A compact air cylinder needs a cover that closes its rod end for good. Take the cover's outer face as datum.

- Seat in the housing: 14 mm diameter, less about 0.025 mm of coating, and 9 mm deep to a step that is open to 12.7 mm.
- Through the middle slides a 5.97 mm rod.
- It carries a bought bush, 6 × 8 × 4 mm and 8.03 mm outside as sold, flush with the datum, and a 6 × 9 × 2 mm U-ring on the pressure side of it.
- An M4 set screw comes in radially at 3 mm. Its 45° cone must hold the cover against the step. It ends on a 13 mm circle if its flat is 3 mm wide, and on 12.25 mm if the flat is the smallest allowed, 2.25 mm.
- A 10.5 mm rubber ring on the piston strikes the inner face, with about 450 N in the hardest blow allowed.
- Proof pressure is 1.6 MPa, which pushes the cover out with 200 N. The joint must not leak, and is never reopened.
- Yearly need: 20,000.

Since the joint is never reopened, sealant can replace a gasket. The outside is 13.95 mm, a slip fit. A band 0.05 mm deep, from 1 to 3.5 mm above the inner face, holds the film between two lands. With the lands, about 3.5 mm of length is bonded: 200 N over 153 mm² is 1.3 MPa. The piston's blow is the harder load: 450 N brings 3 MPa, which the sealant must bear.

The set screw's groove has 45° flanks and a 12.2 mm floor, just clear of the smallest flat. Its outer flank stands 0.3 mm clear, so the cone bears on the inner one alone and drives the cover onto the step.

Stainless 303 turns well, and the outside, bush seat and seal groove are cut in one chucking, so they run true to one another. The seat is 8 mm H7 and 4 mm deep. The seal groove, 9 mm in diameter and 2.6 mm long, lies directly behind it, so the bush backs the seal. The 6.4 mm passage clears the rod by 0.2 mm a side.

CAD program (FreeCAD, mm):

```python
"""Rod cover. Stands on its inner face. The cylinder is closed for life and has no gasket: the cover is bonded in, and the set screw wedges it onto its step.

The bond, 150 mm2 of anaerobic retaining sealant, bears 1.3 MPa at proof pressure and 3 MPa under the allowed blow."""

import FreeCAD as App
import Part
from FreeCAD import Vector
from math import radians, tan

SLIP = 0.05  # off the rod cover; the seat's anodising takes half of it
EDGE = 0.2
LEAD_IN = 0.3
SEAL_RAMP = 30  # degrees from the axis, for the lead-in round the inner end
LOCK_POINT = 3
LOCK_FROM_FACE = 3
COVER_D = 14
COVER_L = 9
COVER_BORE = 6.4
COVER_RAMP = 0.5
FILM, FILM_FROM, FILM_TO, FILM_RAMP = 0.05, 1, 3.5, 0.2  # a band between two lands, which keeps the sealant at least this thick all round
LOCK_TIP_D = 13  # the circle on which the set screw ends
LOCK_GROOVE_D = 12.2  # clear of the screw's tip, down to the standard's smallest point of 2.25
LOCK_GROOVE_PLAY = 0.3  # at the outer flank: the screw's cone bears on the inner one alone
BUSH_D = 8
BUSH_L = 4
ROD_SEAL_D = 9
ROD_SEAL_GROOVE = 2.6


def slope(angle):
    return tan(radians(angle))


def half_section(*points):
    """The outline of a round piece, as (diameter, z) corners, to be revolved about z."""
    corners = [Vector(d / 2, 0, z) for d, z in points]
    return Part.Face(Part.makePolygon(corners + corners[:1]))


def lock_groove():
    """Corners of the set screw's groove in the rod cover, from the inner flank outward; both flanks are at 45 degrees."""
    outer, lock = COVER_D - SLIP, COVER_L - LOCK_FROM_FACE
    floor, mouth = ((LOCK_POINT + d - LOCK_TIP_D) / 2 for d in (LOCK_GROOVE_D, outer))
    return [(outer, lock - mouth), (LOCK_GROOVE_D, lock - floor), (LOCK_GROOVE_D, lock + floor + LOCK_GROOVE_PLAY), (outer, lock + mouth + LOCK_GROOVE_PLAY)]


def sealant_band():
    """Corners of the shallow band round the rod cover, from its inner end outward."""
    outer = COVER_D - SLIP
    return [(outer, FILM_FROM), (outer - 2 * FILM, FILM_FROM + FILM_RAMP), (outer - 2 * FILM, FILM_TO - FILM_RAMP), (outer, FILM_TO)]


outer = COVER_D - SLIP
bush_seat = COVER_L - BUSH_L
section = half_section(
    (COVER_BORE + 2 * LEAD_IN, 0),
    (outer - 2 * COVER_RAMP * slope(SEAL_RAMP), 0),
    (outer, COVER_RAMP),
    # Band for the sealant, and groove for the set screw's point
    *sealant_band(),
    *lock_groove(),
    (outer, COVER_L - EDGE),
    (outer - 2 * EDGE, COVER_L),
    # Seat of the bush, the rod seal's groove behind it, and passage for the rod
    (BUSH_D + 2 * LEAD_IN, COVER_L),
    (BUSH_D, COVER_L - LEAD_IN),
    (BUSH_D, bush_seat),
    (ROD_SEAL_D, bush_seat),
    (ROD_SEAL_D, bush_seat - ROD_SEAL_GROOVE),
    (COVER_BORE, bush_seat - ROD_SEAL_GROOVE),
    (COVER_BORE, LEAD_IN),
)
cover = Part.makeSolid(section.revolve(Vector(0, 0, 0), Vector(0, 0, 1), 360))

result = cover
Part.show(result)
```
